One cam drives both pistons of a burette pump, and their combined delivery must stay constant as it turns. Turned by hand, it only goes anticlockwise, seen from the right.

Measure from the middle of its axis, x to the right. Each piston hangs on a rod with a roller 6 mm in diameter and 4 mm long, one at x = -5.8 to -1.8, one at 1.8 to 5.8. The rollers have 0.03 mm play on their pins. The roller's centre moves straight down from 11.0 to 22.15 mm below the axis and is pulled up again. The rods are 6 mm square, with their inner faces at x = ±6 and their tops 3.5 mm above the roller's centre, and the frame's floor lies 27.6 mm below the axis.

A steel sleeve is pressed through from the right. Its knurled seat is 11.2 mm across, with a flat 5.1 mm from the axis, and ends at x = 5.7. Only a 14 mm clutch cup at x = -12.1 can back the cam meanwhile.

Torque reaches 0.3 N·m and thrust on one roller 85 N. The space is dry and may be greased. Plan for 4,000 a year.

Constant flow comes from the shape of the path. Each piston delivers over 200° and refills over 140°, half a turn apart. In the 20° overlaps one slows exactly as the other speeds up. The 20° between refill and delivery take up play. Without them, the groove's 0.1 mm play and the roller's 0.03 mm on its pin would hold each piston back at the start of its delivery: the flow would sink to 54 % over the first 9° of each overlap, and 1.2 % of a stroke would be missing there. So the path first moves down by 0.13 mm, slowing to a stop as the inner wall meets the roller, and only then delivers, by 11.05 mm over the 200°. It runs from 11.0 to 22.18 mm below the axis, and half the groove's play at each end keeps the roller's centre between 11.05 and 22.13 mm. The play must be true to size: 0.02 mm more would still start a piston 3.6° late and let the flow dip to 82 %.

The rollers must be pushed and pulled, so each face has a groove, 6.1 mm wide and 4.2 mm deep, on a common 3 mm web. The inner wall takes the delivery thrust and is 2.5 mm thick. The outer one only pulls the piston back and is 1.7 mm thick. The total width of 11.4 mm leaves 0.3 mm to each rod, and the 27.2 mm radius clears the floor by 0.4 mm.

Acetal slides well against steel rollers. The cam is moulded, but 0.2 % of the stroke is only 0.02 mm, so the flanks get stock and are milled from the bore.

The bore is 0.09 mm tight on the sleeve, with a flat to carry the torque. On the left the hub extends to x = -11.9, where the clutch cup backs it during pressing.

The part in CadQuery (millimetres):

```python
"""Cam. A groove in each face; stock: what the mould leaves on their flanks.

The origin is the middle of the axis; z runs to the right, as the brief's x, and y points up.
"""

from math import cos, pi, radians, sin, sqrt, tan
import cadquery as cq

DRAFT = 0.6
PLAY = 0.2
GRIP = 0.09
SIDES = (-1, 1)
BORE = 12
ML_A_TURN = 2.5
STROKE = 1000 * ML_A_TURN / 2 / (pi / 4 * BORE**2)
ROLLER_D = 6
PIN_PLAY = 0.03  # the roller's, on its pin
CAM_BASE, CAM_W, CAM_WEB, CAM_R, GROOVE_PLAY, OVERLAP = 11, 11.4, 3, 27.2, 0.1, 20
CAM_SEAT = 11.2
CAM_FLAT = 5.1
CAM_HUB = 14.7
CHEEK_X = 12.1


def lean(height):
    """How far a drafted wall moves in over its height."""
    return abs(height) * tan(radians(DRAFT))


def polar(r, angle):
    return r * cos(radians(angle)), r * sin(radians(angle))


def turned(*profile):
    """A feature revolved about z from (radius, z) corners."""
    return cq.Workplane("XZ").polyline(profile).close().revolve(360, (0, 0), (0, 1))


def round_(d, z0, z1, draft=0):
    """A boss or hole, d across at z0; draft 1 narrows it toward z1, -1 widens it."""
    return turned((0, z0), (d / 2, z0), (d / 2 - draft * lean(z1 - z0), z1), (0, z1))


def keyed_bore(d, flat, z0, z1):
    """A press-fit bore with a flat toward +y."""
    r = (d - GRIP) / 2
    x = sqrt(r**2 - flat**2)
    return (
        cq.Workplane("XY", origin=(0, 0, z0))
        .moveTo(-x, flat)
        .threePointArc((0, -r), (x, flat))
        .close()
        .extrude(z1 - z0)
    )


def lift(angle):
    """The path's way down at a cam angle: the two pistons' speeds add up to a constant, then it comes back and takes up the play."""
    angle, play = angle % 360, GROOVE_PLAY + PIN_PLAY
    ramp = lambda a: 0 if a < 0 else a * a / (2 * OVERLAP) if a < OVERLAP else a - OVERLAP / 2
    if angle < 180 + OVERLAP:
        return play + STROKE * (ramp(angle) - ramp(angle - 180)) / 180
    if angle < 360 - OVERLAP:
        return (STROKE + play) * (1 + cos(pi * (angle - 180 - OVERLAP) / (180 - 2 * OVERLAP))) / 2
    return play * (1 - ((360 - angle) / OVERLAP) ** 2)  # slows to a stop where delivery starts


def track(side, offset):
    """The three-point arcs that run at an offset from a roller's path."""
    centre = lambda a: cq.Vector(*polar(CAM_BASE + lift(a + 90 - 90 * side), -90 - a))

    def point(a):
        along = (centre(a + 0.01) - centre(a - 0.01)).normalized()
        return (centre(a) + cq.Vector(-along.y, along.x) * offset).toTuple()[:2]

    return [[point(a + OVERLAP * i / 2) for i in range(3)] for a in range(0, 360, OVERLAP)]


def plateau(side, offset):
    """All that lies within an offset of a roller's path, from the web to the cam's face."""
    arcs = track(side, offset)
    outline = cq.Workplane("XY", origin=(0, 0, side * CAM_WEB / 2)).moveTo(*arcs[0][0])
    for _, middle, end in arcs:
        outline = outline.threePointArc(middle, end)
    return outline.close().extrude(side * (CAM_W - CAM_WEB) / 2)


stock = 0

groove = (ROLLER_D + GROOVE_PLAY) / 2
cam = round_(2 * CAM_R, -CAM_WEB / 2, CAM_WEB / 2)
for side in SIDES:
    for outer, inner in ((groove + 1.7, groove - stock), (stock - groove, -groove - 2.5)):
        cam = cam.union(plateau(side, outer).cut(plateau(side, inner)))

result = (
    cam.union(round_(CAM_HUB, 0, CAM_W / 2, 2))
    .union(round_(CAM_HUB, 0, PLAY - CHEEK_X, 2))
    .cut(round_(CAM_SEAT + 2 * PLAY, -CAM_W / 2, -CHEEK_X, -1))
    .cut(keyed_bore(CAM_SEAT, CAM_FLAT, -CAM_W / 2, CAM_W / 2))
)
```
